Output member of a waterproof servo, light and in one line with its sensor. Zero is the underside of its gear teeth.

- Driven by 10 teeth, module 0.3, 20 degrees, shift +0.35, at 6.0 mm centres, from −0.3 to 3.3 mm. Reduction 3.
- Sensor shaft from below: 1.5 mm, with a flat 0.6 mm from the axis, reaching 2.15 mm up. No lost motion.
- Bush, 5.93 mm bore: 3.4 to 4.7 mm. Above it an O-ring, 5.65 mm inside when in its groove, is lowered over the top end.
- Cover's top: 5.85 mm. Above it, up to 10 mm: the standard 25-tooth horn spline, 5.9 mm over tips and 5.25 over roots, with an M3 screw.
- A 1.0 mm stop pin crosses at 2.82 mm, on one side, opposite the flat of the sensor's shaft.

Stall is 0.31 N m. It sees water above the seal, which must not pass inside. 50,000 a year.

Making gear, journal and spline in one piece leaves no joint to slip. For low mass it is 7075-T6, clear anodised against water.

The 30 teeth take 0.31 N m / 4.5 mm = 69 N. On a 2.2 mm face, with a form factor of 0.29, that is 360 MPa against a yield near 500. A 1.5 mm face would see 530 and yield.

Journal and gear rim are turned in one chucking, then the teeth are hobbed and the spline's grooves cut. The O-ring has to climb the spline, so the top has a 20 degree cone, 0.6 mm long, with rounded edges. It starts at 5.46 mm, inside the ring's 5.65.

The D socket is broached for a 0.005 mm press on the sensor's shaft. Its pilot drilling and the M3 hole both end blind, with 0.5 mm of metal between their points, so no water passes. The stop pin's cross hole meets the pilot drilling, and chips are blown out through it.

CAD program (FreeCAD, mm):

```python
"""Output gear. Gear, journal and spline in one; the origin is the middle of the gear's underside."""

import math
import FreeCAD as App
import Part
from FreeCAD import Vector


class Gear:
    def __init__(self, module, teeth, shift, z0, z1):
        self.module, self.teeth, self.shift, self.z0, self.z1 = module, teeth, shift, z0, z1


SHIFT = 0.35
WHEEL_5 = Gear(0.3, 30, -SHIFT, 19.0, 21.2)
PRESSURE_ANGLE = 20
BACKLASH = 0.01


def tip_r(gear):
    return gear.module * (gear.teeth / 2 + gear.shift + 1)


def root_r(gear):
    return gear.module * (gear.teeth / 2 + gear.shift - 1.25)


SPLINE_TEETH, SPLINE_D, SPLINE_ROOT, SPLINE_CHAMFER = 25, 5.9, 5.25, 0.45
SPLINE_ANGLE = 82                   # between the flanks of a groove
SEAL_LEAD_L, SEAL_LEAD_ANGLE, SEAL_LEAD_R = 0.6, 20, 0.5        # below the chamfer, the shaft seal's lead-in to ISO 3601-2, with both edges rounded
SPLINE_Z, SPLINE_RUN_OUT, OUTPUT_TOP = 24.9, 0.7, 29.0
HORN_SCREW, HORN_PITCH, HORN_THREAD, HORN_DRILL_DEPTH, HORN_SINK = 3, 0.5, 4.5, 5.3, 3.3
COLLAR_D, COLLAR_H, JOURNAL_FILLET, TIP_CHAMFER = 8.0, 0.1, 0.3, 0.15
STOP_PIN_D = 1.0
STOP_PIN_Z = 21.82
STOP_PIN_GRIP = 0.01
SOCKET_DEPTH, SOCKET_DRILL, SOCKET_DRILL_DEPTH, DRILL_ANGLE = 2.2, 1.15, 3.5, 140
SOCKET_GRIP = 0.005                 # a light, dry press on the D (broached H6, N6 once anodised, on h4), so that the potentiometer has no lost motion
POT_SHAFT = 1.5
POT_FLAT = 0.6
Z_AXIS = Vector(0, 0, 1)


def polar(r, degrees):
    return Vector(r * math.cos(math.radians(degrees)), r * math.sin(math.radians(degrees)), 0)


def turned(*points):
    """A solid of revolution about Z from (radius, height) corners; a third number is the corner's fillet."""
    corners = [Vector(p[0], 0, p[1]) for p in points]
    edges, start = [], corners[-1]
    for i, corner in enumerate(corners):
        if len(points[i]) == 3:
            r = points[i][2]
            back = (corners[i - 1] - corner).normalize()
            ahead = (corners[i + 1] - corner).normalize()
            half = back.getAngle(ahead) / 2
            first, last = corner + back * (r / math.tan(half)), corner + ahead * (r / math.tan(half))
            middle = corner + (back + ahead).normalize() * (r / math.sin(half) - r)
            edges.append(Part.LineSegment(start, first).toShape())
            edges.append(Part.Arc(first, middle, last).toShape())
            start = last
        else:
            edges.append(Part.LineSegment(start, corner).toShape())
            start = corner
    return Part.Face(Part.Wire(edges)).revolve(Vector(0, 0, 0), Z_AXIS, 360)


def teeth(gear):
    """Involute teeth, the first one on +X."""
    angle, pitch = math.radians(PRESSURE_ANGLE), 360 / gear.teeth
    base, root, tip = gear.module * gear.teeth / 2 * math.cos(angle), root_r(gear), tip_r(gear)
    at_pitch = (math.pi / 2 + 2 * gear.shift * math.tan(angle) - BACKLASH / gear.module) / gear.teeth

    def half(r):
        roll = math.acos(min(base / r, 1))
        return math.degrees(at_pitch + math.tan(angle) - angle - math.tan(roll) + roll)

    foot = max(base, root)
    flank = (foot, (foot + tip) / 2, tip)
    edges = []
    for at in (k * pitch for k in range(gear.teeth)):
        if foot > root:
            edges.append(Part.LineSegment(polar(root, at - half(foot)), polar(foot, at - half(foot))).toShape())
        edges.append(Part.Arc(*[polar(r, at - half(r)) for r in flank]).toShape())
        edges.append(Part.Arc(polar(tip, at - half(tip)), polar(tip, at), polar(tip, at + half(tip))).toShape())
        edges.append(Part.Arc(*[polar(r, at + half(r)) for r in reversed(flank)]).toShape())
        if foot > root:
            edges.append(Part.LineSegment(polar(foot, at + half(foot)), polar(root, at + half(foot))).toShape())
        edges.append(Part.Arc(polar(root, at + half(foot)), polar(root, at + pitch / 2), polar(root, at + pitch - half(foot))).toShape())
    return Part.Face(Part.Wire(edges))


def d_plan(play=0.0):
    """The D of the potentiometer's shaft."""
    r, x = POT_SHAFT / 2 + play, POT_FLAT + play
    y = math.sqrt(r ** 2 - x ** 2)
    arc = Part.Arc(Vector(x, y, 0), Vector(-r, 0, 0), Vector(x, -y, 0))
    flat = Part.LineSegment(Vector(x, -y, 0), Vector(x, y, 0))
    return Part.Face(Part.Wire([arc.toShape(), flat.toShape()]))


def drill_point(d):
    return d / 2 / math.tan(math.radians(DRILL_ANGLE / 2))


def spline_grooves():
    """Parallel V grooves, which run out into the journal."""
    depth = (SPLINE_D - SPLINE_ROOT) / 2 + 0.1
    half = depth * math.tan(math.radians(SPLINE_ANGLE / 2))
    sections = []
    for z, root in ((SPLINE_Z, SPLINE_D / 2 + 0.01), (SPLINE_Z + SPLINE_RUN_OUT, SPLINE_ROOT / 2), (OUTPUT_TOP + 1, SPLINE_ROOT / 2)):
        h = z - WHEEL_5.z0
        sections.append(Part.makePolygon([Vector(root, 0, h), Vector(root + depth, -half, h), Vector(root + depth, half, h), Vector(root, 0, h)]))
    groove = Part.makeLoft(sections, True, True)
    return [groove.rotated(Vector(0, 0, 0), Z_AXIS, k * 360 / SPLINE_TEETH) for k in range(SPLINE_TEETH)]


def seal_lead_in():
    """The two edges of the cone that opens the shaft seal, as radius and depth below the output's end; the upper one lies on the chamfer."""
    rise = SEAL_LEAD_L * math.tan(math.radians(SEAL_LEAD_ANGLE))
    return [(SPLINE_D / 2 - rise, SPLINE_CHAMFER - rise), (SPLINE_D / 2, SPLINE_CHAMFER - rise + SEAL_LEAD_L)]


face, top = WHEEL_5.z1 - WHEEL_5.z0, OUTPUT_TOP - WHEEL_5.z0
core, collar, tip = HORN_SCREW - HORN_PITCH, face + COLLAR_H, tip_r(WHEEL_5)
lead_in = [(r, top - depth, SEAL_LEAD_R) for r, depth in reversed(seal_lead_in())]
blank = turned((0, 0), (tip + TIP_CHAMFER, 0), (tip + TIP_CHAMFER, face - 2 * TIP_CHAMFER), (tip - TIP_CHAMFER, face), (COLLAR_D / 2, face), (COLLAR_D / 2, collar),
               (SPLINE_D / 2, collar, JOURNAL_FILLET), *lead_in, (SPLINE_D / 2 - SPLINE_CHAMFER, top), (0, top))
# The seam of the revolution lies in a spline groove and between two teeth, so that it splits no face
blank = blank.rotated(Vector(0, 0, 0), Z_AXIS, 2 * 360 / SPLINE_TEETH)
output = blank.common(teeth(WHEEL_5).extrude(Vector(0, 0, top)))
output = output.cut(spline_grooves())
# Blind thread for the horn screw
output = output.cut(turned((0, top), (HORN_SINK / 2, top), (HORN_SCREW / 2, top - (HORN_SINK - HORN_SCREW) / 2), (HORN_SCREW / 2, top - HORN_THREAD), (core / 2, top - HORN_THREAD),
                           (core / 2, top - HORN_DRILL_DEPTH), (0, top - HORN_DRILL_DEPTH - drill_point(core))))
# D socket for the potentiometer's shaft, with room for the broach's chips
output = output.cut(d_plan(-SOCKET_GRIP / 2).extrude(Vector(0, 0, SOCKET_DEPTH)))
output = output.cut(turned((0, 0), (SOCKET_DRILL / 2, 0), (SOCKET_DRILL / 2, SOCKET_DRILL_DEPTH), (0, SOCKET_DRILL_DEPTH + drill_point(SOCKET_DRILL))))
# Cross hole for the stop pin, on the side away from the D's flat; the chips are blown out through it
output = output.cut(Part.makeCylinder((STOP_PIN_D - STOP_PIN_GRIP) / 2, tip, Vector(0, 0, STOP_PIN_Z - WHEEL_5.z0), Vector(-1, 0, 0)))

result = output
Part.show(result)
```
